- Locks a jaw of a lathe steady rest by pressing on a small steel key. Worked with finger and thumb, on the back of the frame.
- Distances from the jaw's axis:
  - flat pad on the iron frame, 16.2 mm across, at 26;
  - M8 × 1.25 tapped hole from there in to 11.5;
  - outer end of the key, 5.9 mm across, at 14.3.
- The screw must reach 400 N on the key before anything else stops it. Half a turn back has to release the jaw.
- It should come right out for service.
- Oily fingers, chips.
- Quantity: 3,000 a year.

400 N through an M8 thread needs about 0.2 × 8 mm × 400 N = 0.64 N m. Fingers can give that on a knurled 19 mm head, so no wing or lever is needed. The head is 7 mm thick with chamfered edges.

A smooth rim is not enough. Finger and thumb must each drag it round with 0.64 N m / 19 mm = 34 N, which on oily steel, at a friction of about 0.15, takes a pinch of some 225 N, well over twice what a hand gives. The rim therefore has a diamond knurl of 1 mm pitch between the chamfers. Its steep points catch the skin through the oil and hold like a friction of 0.5 or more, so a pinch of 34 N / 0.5 = 68 N is enough.

The shank is 16 mm long. Pressed on the key, it has 11.7 mm inside the frame, and the head still stands 4.3 mm off the pad. The force therefore always reaches the key, even after some wear.

The flat tip is 6.2 mm across, enough to cover the key's end, and its 45 degree lead starts the thread. A relief of the same diameter under the head gives the threading tool room to run out.

The whole screw is turned from free-cutting steel, knurled and parted off in one chucking.

CAD program (FreeCAD, mm):

```python
"""Thumb screw. Its tip lies at Z = 0."""

import FreeCAD as App
import Part
from FreeCAD import Vector

BREAK = 0.5  # chamfer of turned edges
LOCK_D = 8
LOCK_L = 16
LOCK_RELIEF_D = 6.2
LOCK_RELIEF_W = 2.65
THUMB_D, THUMB_L = 19, 7  # its head, over the knurl
KNURL_TEETH, KNURL_ROWS, KNURL_ROOT_D = 52, 5, 18.2  # a rolled diamond knurl of 1 mm pitch
DIAMOND_W, DIAMOND_L, DIAMOND_H = 1, 1.8, 0.45  # the lowest 0.05 is sunk into the rim


def turned(*outline):
    """A piece turned about Z from its half section, given as (diameter, z)."""
    points = [Vector(d / 2, 0, z) for d, z in outline]
    profile = Part.Face(Part.makePolygon(points + points[:1]))
    return profile.revolve(Vector(0, 0, 0), Vector(0, 0, 1), 360)


def knurl():
    """The diamonds on the head's rim, in staggered rows between the chamfers."""
    foot, step = THUMB_D / 2 - DIAMOND_H, (THUMB_L - 2 * BREAK) / (KNURL_ROWS + 1)
    base = [Vector(foot, DIAMOND_W / 2, 0), Vector(foot, 0, DIAMOND_L / 2), Vector(foot, -DIAMOND_W / 2, 0), Vector(foot, 0, -DIAMOND_L / 2)]
    tip = Vector(THUMB_D / 2, 0, 0)
    sides = [[a, b, tip] for a, b in zip(base, base[1:] + base[:1])]
    diamond = Part.makeSolid(Part.makeShell([Part.Face(Part.makePolygon(side + side[:1])) for side in [base] + sides]))
    diamonds = []
    for row in range(KNURL_ROWS):
        for tooth in range(KNURL_TEETH):
            point = diamond.copy()
            point.rotate(Vector(0, 0, 0), Vector(0, 0, 1), (tooth + row / 2 + 0.25) * 360 / KNURL_TEETH)  # the quarter keeps edges off the rim's seam
            point.translate(Vector(0, 0, LOCK_L + BREAK + (row + 1) * step))
            diamonds.append(point)
    return diamonds


relief, end, lead = LOCK_L - LOCK_RELIEF_W, LOCK_L + THUMB_L, (LOCK_D - LOCK_RELIEF_D) / 2
screw = turned((0, 0), (LOCK_RELIEF_D, 0), (LOCK_D, lead), (LOCK_D, relief), (LOCK_RELIEF_D, relief), (LOCK_RELIEF_D, LOCK_L),
               (KNURL_ROOT_D - 2 * BREAK, LOCK_L), (KNURL_ROOT_D, LOCK_L + BREAK),
               (KNURL_ROOT_D, end - BREAK), (KNURL_ROOT_D - 2 * BREAK, end), (0, end))
screw = screw.fuse(knurl())

result = screw
Part.show(result)
```
